Five times a year we need the front cover for the right half of a robot's pelvis and belly. The left half stays bare.

Heights are above the deck; sideways from the body's middle plane; fore and aft from the seam with the back cover, in mm.

- Three M4 screws from the back cover stand 6 out of the seam plane: 75 out at 930 up, 112 out at 862, and 16 out at 730. The back cover's outer lip, 1.35 thick, reaches 3 forward of the seam.
- The frame crosses the middle plane. There it reaches 70 forward between 783 and 839 up, and less than 50 above that.
- The thigh, centred 110 out, is 66 in half width and reaches 71 forward. It is fixed.
- The chest cover turns 45° each way above; its lower edge is at 975.
- The hanging arm comes to 160 from the middle plane at 850 up.

Only its own weight acts. The hall is dry.

This cover hangs on the back one, so three 14 mm lugs run from its front wall to the seam. Each takes a 6 mm threaded insert in a hole 8 deep, and the screw heads stay behind.

At the seam the outer part of the wall is removed for 3 mm, and the 1.35 mm tongue left slides under the back cover's lip with 0.3 of play.

A flat 3 mm wall closes the half body in the middle plane, so visitors on the bare side see a clean edge. Its window reaches 73 forward at the pelvis and 58 above, clear of the frame.

The leg opening runs from 41 to 182 out and 86 forward, at least 3 mm from the thigh. The belly ends at 972, 3 mm under the turning chest. The hip is 152 wide at 850, which leaves 8 to the arm.

Printed PA12 holds lugs, window wall and curved skin in one piece, without a tool for five a year.

The model, in CadQuery:

```python
"""Pelvis shell front."""

import math
import cadquery as cq

LEG_X = 110
WALL = 3
POST_D = 14
INSERT_D = 5
INSERT_L = 6
LAP, LAP_PLAY = 3, 0.3  # at each seam the inner half of one wall laps under the outer half of the other
PELVIS_ROWS = [(705, 80, -98, 74, 2.2), (711, 98, -105, 82, 2.2), (722, 118, -110, 88, 2.2), (738, 139, -113, 91, 2.3), (762, 157, -115, 93, 2.7), (800, 157, -116, 93, 3), (850, 152, -115, 90, 4), (897, 148, -111, 86, 4.2)]
BELLY_ROWS = [(884, 122, -97, 76, 4.5), (903, 106, -86, 69, 4.5), (930, 101, -81, 66, 4.5), (972, 102, -83, 66, 4.5)]
PELVIS_SEAM = 0
PELVIS_LUGS = [(-75, 930), (-112, 862), (-16, 730)]


def section(z, x0, x1, y0, y1, n):
    """A superellipse across Z."""
    x, half, mid, edges = (x0 + x1) / 2, (x1 - x0) / 2, (y0 + y1) / 2, []
    turns = [k * math.pi / 400 for k in range(401)]
    rise = [abs(math.sin(t)) ** (2 / n) if 0 < k < 400 else 0 for k, t in enumerate(turns)]
    for high in (y1 - mid, y0 - mid):
        fine = [cq.Vector(x + half * math.copysign(abs(math.cos(t)) ** (2 / n), math.cos(t)), mid + high * r, z) for t, r in zip(turns, rise)]
        run = [0]
        for a, b in zip(fine, fine[1:]):
            run.append(run[-1] + (b - a).Length)
        points, i = [fine[0]], 0
        for k in range(1, 12):
            s = run[-1] * k / 12
            while run[i + 1] <= s:
                i += 1
            points.append(fine[i] + (fine[i + 1] - fine[i]) * ((s - run[i]) / (run[i + 1] - run[i])))
        points.append(fine[-1])
        ways = [cq.Vector(0, way * high, 0).normalized() * (run[-1] / 12) for way in (1, -1)]
        edges.append(cq.Edge.makeSpline(points, tangents=ways, parameters=list(range(13)), scale=False))
    return cq.Wire.assembleEdges(edges)


def rounded(row, depth):
    """Rows that close the top end flat, with an edge of radius depth."""
    z, x0, x1, y0, y1, n = row
    out = []
    for f in (1, 0.99, 0.97, 0.93, 0.87, 0.8, 0.7, 0.6, 0.5, 0.4, 0.3, 0.2, 0.06):
        along = depth * (1 - math.sqrt(1 - f * f))
        edge = depth * (1 - f)
        out.append((z - along, x0 + edge, x1 - edge, y0 + edge, y1 - edge, n))
    return out


def even(rows):
    """Rows at even steps, on curves that pass through the given ones and never overshoot them."""
    steps = [math.hypot(b[0] - a[0], max(abs(v - u) for u, v in zip(a[1:5], b[1:5]))) for a, b in zip(rows, rows[1:])]
    rates = [[(v - u) / h for u, v in zip(a, b)] for a, b, h in zip(rows, rows[1:], steps)]
    slopes = [rates[0], *([2 * p * q / (p + q) if p * q > 0 else 0 for p, q in zip(a, b)] for a, b in zip(rates, rates[1:])), rates[-1]]
    out, count = [], min(max(round(sum(steps) / 12), 12), 40)
    for i in range(count):
        s, k = i * sum(steps) / (count - 1), 0
        while k < len(steps) - 1 and s > steps[k]:
            s, k = s - steps[k], k + 1
        t, h = s / steps[k], steps[k]
        out.append([(1 + 2 * t) * (1 - t) ** 2 * a + t * (1 - t) ** 2 * h * p + t * t * (3 - 2 * t) * b + t * t * (t - 1) * h * q for a, b, p, q in zip(rows[k], rows[k + 1], slopes[k], slopes[k + 1])])
    return out


def standing(rows, wall=0, edge=0):
    """A smooth solid through rows (z, half width, front, back, fullness). With wall: the room inside it, which runs past an open end."""
    rows = [(z, -w, w, front, back, n) for z, w, front, back, n in rows]
    if wall:
        near = [(rows[max(k - 1, 0)], rows[min(k + 1, len(rows) - 1)]) for k in range(len(rows))]
        rows = [(r[0], *(r[i] + wall * math.hypot(1, (b[i] - a[i]) / (b[0] - a[0])) * (1 if i % 2 else -1) for i in range(1, 5)), r[5]) for r, (a, b) in zip(rows, near)]
        rows[0] = (rows[0][0] - 1, *rows[0][1:])
    top = rows[-1]
    if edge:
        rows[-1:] = rounded((top[0] - wall, *top[1:]), edge - wall)
    elif wall:
        rows[-1] = (top[0] + 1, *top[1:])
    return cq.Workplane(obj=cq.Solid.makeLoft([section(*r) for r in even(rows)]))


def pelvis_form(depth):
    """Pelvis and belly, closed by a flat wall in the middle plane."""
    floor = PELVIS_ROWS[0][0] + depth if depth else 0
    side = cq.Workplane("XY", origin=(-500 - depth, -500, floor)).box(500, 1000, 1500, centered=False)
    return (
        standing(PELVIS_ROWS, depth, edge=20)
        .union(standing(BELLY_ROWS, depth), clean=False)
        .intersect(side, clean=False)
    )


# Posts that run fore and aft through the shell
lugs = cq.Workplane("XZ").pushPoints(PELVIS_LUGS).circle(POST_D / 2).extrude(200, both=True)

middle_opening = (
    cq.Workplane("YZ", origin=(-WALL - 1, 0, 0))
    .polyline([(-73, 757), (58, 757), (58, 980), (-58, 980), (-58, 848), (-73, 848)])
    .close()
    .extrude(WALL + 2)
)
leg_opening = (
    cq.Workplane("XY", origin=(-LEG_X - 72, -86, 690))
    .box(72 + 69, 86 + 81, 762 - 690, centered=False)
    .edges("|Z")
    .fillet(58)
)

shell = (
    pelvis_form(0)
    .cut(pelvis_form(WALL).cut(lugs, clean=False))
    .cut(middle_opening)
    .cut(leg_opening)
)

# The front side of the seam, with the outer half of its wall cut back by the lap
front = cq.Workplane("XY", origin=(-500, PELVIS_SEAM - 500, 0)).box(1000, 500, 1500, centered=False)
lap = (
    cq.Workplane("XY", origin=(-500, PELVIS_SEAM - LAP, 0))
    .box(1000, LAP + 1, 1500, centered=False)
    .cut(pelvis_form((WALL + LAP_PLAY) / 2), clean=False)
)
inserts = (
    cq.Workplane("XZ", origin=(0, PELVIS_SEAM, 0))
    .pushPoints(PELVIS_LUGS)
    .circle(INSERT_D / 2)
    .extrude(INSERT_L + 2)
)

result = shell.intersect(front).cut(lap).cut(inserts)
```
